Five cross beams under the hood's roof carry the two side guides that centre the crates. Design the beam.

It is fixed under two lengthwise roof rails, whose undersides are level and lie 712 to 752 mm from the middle. The side doors' lips come in to 753 mm.

At every beam, each guide hangs from a 4 mm plate, held by two M10 bolts 50 mm apart in a level line 33.5 mm below the rails. The pair's middle must be adjustable from 612 mm out to 447 mm, without steps, and must stop at both ends. The plates lie on the beam's side toward the loading end and can rise 60 mm above the bolts. A nut bar, 25 mm high and 8 mm thick, lies on the other side.

Each beam holds about 5 kg. A pallet drifting sideways may push one guide with 125 N, up to 360 mm below the bolts. Hot alkaline spray. 200 a year.

The beam needs an upright face for the bolts and a level one under the rails, so it is an angle: 3 mm stainless 304, laser-cut and folded once, 60 mm high with a 30 mm flange. The flange is welded under both rails. At 1,501 mm long the beam ends 1.5 mm inside their outer faces, clear of the doors.

The flange folds away from the loading end. The hanging plates rise 26.5 mm past the beam's top, and a flange on their side would stop them.

One slot on each side takes both bolts. It is 10.5 mm wide and 215 mm between its end centres: 165 mm of travel plus the 50 mm bolt spacing. Its ends are the stops.

The worst push gives 125 N × 0.36 m = 45 N m. At the slot the section has about 2,300 mm³, so the stress is about 20 MPa.

The part in FreeCAD (millimetres):

```python
"""Guide beam. An angle under both roof rails, about the middle of its slots."""

import math

import FreeCAD as App
import Part
from FreeCAD import Vector

SIDES = (1, -1)  # the two sides of the beam's middle
T = 1.5  # skin sheet; every fold has an inside radius of one thickness
ROOF_Z = 1460
ROOF_TUBE, ROOF_X = 40, 752
EAVE_Z = ROOF_Z - T - ROOF_TUBE
GUIDE_IN = 165
GUIDE_SLOT = 10.5
GUIDE_BOLT_Z = 1385
BEAM_T = 3
BEAM_H = 60
BEAM_FLANGE = 30
HANGER_X = 612
HANGER_BOLT = 25


def slots(length, w, depth, at):
    """Length is from centre to centre."""
    r = w / 2
    cutters = []
    for x, z in at:
        x1, x2 = x - length / 2, x + length / 2
        a, b = Vector(x1, 0, z - r), Vector(x2, 0, z - r)
        c, d = Vector(x2, 0, z + r), Vector(x1, 0, z + r)
        wire = Part.Wire([
            Part.LineSegment(a, b).toShape(),
            Part.Arc(b, Vector(x2 + r, 0, z), c).toShape(),
            Part.LineSegment(c, d).toShape(),
            Part.Arc(d, Vector(x1 - r, 0, z), a).toShape(),
        ])
        cutters.append(Part.Face(wire).extrude(Vector(0, depth, 0)))
    return cutters


top = EAVE_Z - GUIDE_BOLT_Z
x0 = -ROOF_X + T
inner, outer = BEAM_T, 2 * BEAM_T  # fold radii
yc, zc = outer, top - outer  # fold centre
k = math.sqrt(0.5)

p1 = Vector(x0, BEAM_FLANGE, top)
p2 = Vector(x0, yc, top)
p3 = Vector(x0, 0, zc)
p4 = Vector(x0, 0, top - BEAM_H)
p5 = Vector(x0, BEAM_T, top - BEAM_H)
p6 = Vector(x0, BEAM_T, zc)
p7 = Vector(x0, yc, top - BEAM_T)
p8 = Vector(x0, BEAM_FLANGE, top - BEAM_T)
profile = Part.Wire([
    Part.LineSegment(p1, p2).toShape(),
    Part.Arc(p2, Vector(x0, yc - outer * k, zc + outer * k), p3).toShape(),
    Part.LineSegment(p3, p4).toShape(),
    Part.LineSegment(p4, p5).toShape(),
    Part.LineSegment(p5, p6).toShape(),
    Part.Arc(p6, Vector(x0, yc - inner * k, zc + inner * k), p7).toShape(),
    Part.LineSegment(p7, p8).toShape(),
    Part.LineSegment(p8, p1).toShape(),
])
beam = Part.Face(profile).extrude(Vector(2 * (ROOF_X - T), 0, 0))

result = beam.cut(slots(GUIDE_IN + 2 * HANGER_BOLT, GUIDE_SLOT, BEAM_T, [(s * (HANGER_X - GUIDE_IN / 2), 0) for s in SIDES]))
Part.show(result)
```
